This part passes the drive from an upright link to a feeder's tilted disc. Heights are along the disc's axis, from the top face of the sleeve that carries the part.

- **Sleeve:** 92 mm outside, 66 mm bore, four M5 threads on a 79 mm circle.
- **Link:** 24 mm thick, ending at -10 mm. Its axis would cross the disc's at -8 mm, at 9 degrees. Its cross rod, 12 x 55 mm, carries two bronze rollers of 19.94 mm, 21 mm each side of the axis. They run at about -23 mm and move 3.3 mm up and down in every turn.
- **Disc:** 6 mm thick, lying at +10 mm, flat over 134 mm underneath, with a 30 mm bore. It has two holes for M8, 26 mm out, square to the rollers, and two 12 mm holes 25 mm out, in line with them.

The drive slips at 68 N m. The rollers need grease every 1,000 hours, with the disc in place. Dry hall, 44 rpm, 60 a year.

The rollers must push the disc round while they slide up and down, so each gets a bored track of 20 mm, parallel to the disc's axis. At 68 N m each presses with 68/0.042 = 1.6 kN. I make the part of C45, turned from bar, with the slot milled and the tracks bored.

The tracks lie in a boss of 65.94 mm that centres in the sleeve. They are 34 mm deep, which leaves at least 3 mm beyond the rollers' travel at each end. Beside each track, where the roller presses, the boss has 15 mm of steel. The slot for the rod is 14 mm wide, so the 12 mm rod stays free and only the rollers carry load. A 36 mm bore gives the link room to lean.

The flange, 130 x 10 mm, fits under the disc's flat middle. Its M5 heads are sunk 5.5 mm, so the disc lies flat. A 29.8 mm pilot, 5.5 mm high, centres the disc and stays below its top face. Over each track an M6 thread takes a grease nipple, which stands up through the disc.

CAD program (CadQuery, mm):

```python
"""Drive flange. Its boss has the slot for the link's cross rod, and a bored track for the roller on each end of that. Grease comes in over each roller. The sleeve's top face lies at z = 8."""

import cadquery as cq

DISC_T = 6
DISC_TOP = 24
DISC_BORE = 30
CAP_BOLT_AT = 26
FLANGE_LOW = 8
SLEEVE_BORE = 66
FLANGE_SCREW_AT = 39.5
TRACK_AT = 21
TRACK_D = 20
TRACK_LOW = -32
TRACK_TOP = 2
ROD_SLOT = 14
TRACK_NIPPLE_AT = 25
COARSE = {4: 0.7, 5: 0.8, 6: 1, 8: 1.25, 10: 1.5, 12: 1.75, 16: 2, 20: 2.5}
CLEAR = {4: 4.5, 5: 5.5, 6: 6.6, 8: 9, 10: 11, 12: 13.5, 16: 17.5, 20: 22}

FLANGE_D, FLANGE_TOP, FLANGE_BOSS, FLANGE_BORE, FLANGE_PILOT, FLANGE_SINK = 130, DISC_TOP - DISC_T, SLEEVE_BORE - 0.06, 36, DISC_BORE - 0.2, (10, 5.5)
FLANGE_OUTSIDE = [
    (FLANGE_BOSS / 2 - 1, TRACK_LOW),
    (FLANGE_BOSS / 2, TRACK_LOW + 1),
    (FLANGE_BOSS / 2, FLANGE_LOW),
    (FLANGE_D / 2 - 0.5, FLANGE_LOW),
    (FLANGE_D / 2, FLANGE_LOW + 0.5),
    (FLANGE_D / 2, FLANGE_TOP - 0.5),
    (FLANGE_D / 2 - 0.5, FLANGE_TOP),
    # The undercut of the pilot, at its shoulder
    (FLANGE_PILOT / 2 - 0.3, FLANGE_TOP),
    (FLANGE_PILOT / 2 - 0.3, FLANGE_TOP + 2),
    (FLANGE_PILOT / 2, FLANGE_TOP + 2),
    (FLANGE_PILOT / 2, DISC_TOP - 1.5),
    (FLANGE_PILOT / 2 - 1, DISC_TOP - 0.5),
]
FLANGE_INSIDE = [
    (FLANGE_BORE / 2 + 0.5, TRACK_LOW),
    (FLANGE_BORE / 2, TRACK_LOW + 0.5),
    (FLANGE_BORE / 2, TRACK_TOP),
    (0, TRACK_TOP),
    (0, DISC_TOP - 0.5),
]
FLANGE_TAPS = [(0, s * CAP_BOLT_AT) for s in (-1, 1)]
TRACKS, TRACK_NIPPLES = ([(s * at, 0) for s in (-1, 1)] for at in (TRACK_AT, TRACK_NIPPLE_AT))

flange = (
    cq.Workplane("XZ")
    .polyline(FLANGE_OUTSIDE + FLANGE_INSIDE[::-1])
    .close()
    .revolve(360, (0, 0), (0, 1))
)

# Rod slot and roller tracks, from below
low = cq.Workplane("XY", origin=(0, 0, TRACK_LOW))
flange = flange.cut(low.rect(SLEEVE_BORE, ROD_SLOT).extrude(TRACK_TOP - TRACK_LOW))
flange = flange.cut(low.pushPoints(TRACKS).circle(TRACK_D / 2).extrude(TRACK_TOP - TRACK_LOW))

# Screws, blind threads with the core drilled three pitches deeper, and nipples, from above
flange = (
    flange.copyWorkplane(cq.Workplane("XY", origin=(0, 0, FLANGE_TOP)))
    .polarArray(FLANGE_SCREW_AT, 45, 360, 4)
    .cboreHole(CLEAR[5], *FLANGE_SINK, depth=FLANGE_TOP - FLANGE_LOW)
    .pushPoints(FLANGE_TAPS)
    .hole(8, 16)
    .pushPoints(FLANGE_TAPS)
    .hole(8 - COARSE[8], 16 + 3 * COARSE[8])
    .pushPoints(TRACK_NIPPLES)
    .hole(6, FLANGE_TOP - TRACK_TOP)
)

result = flange
```
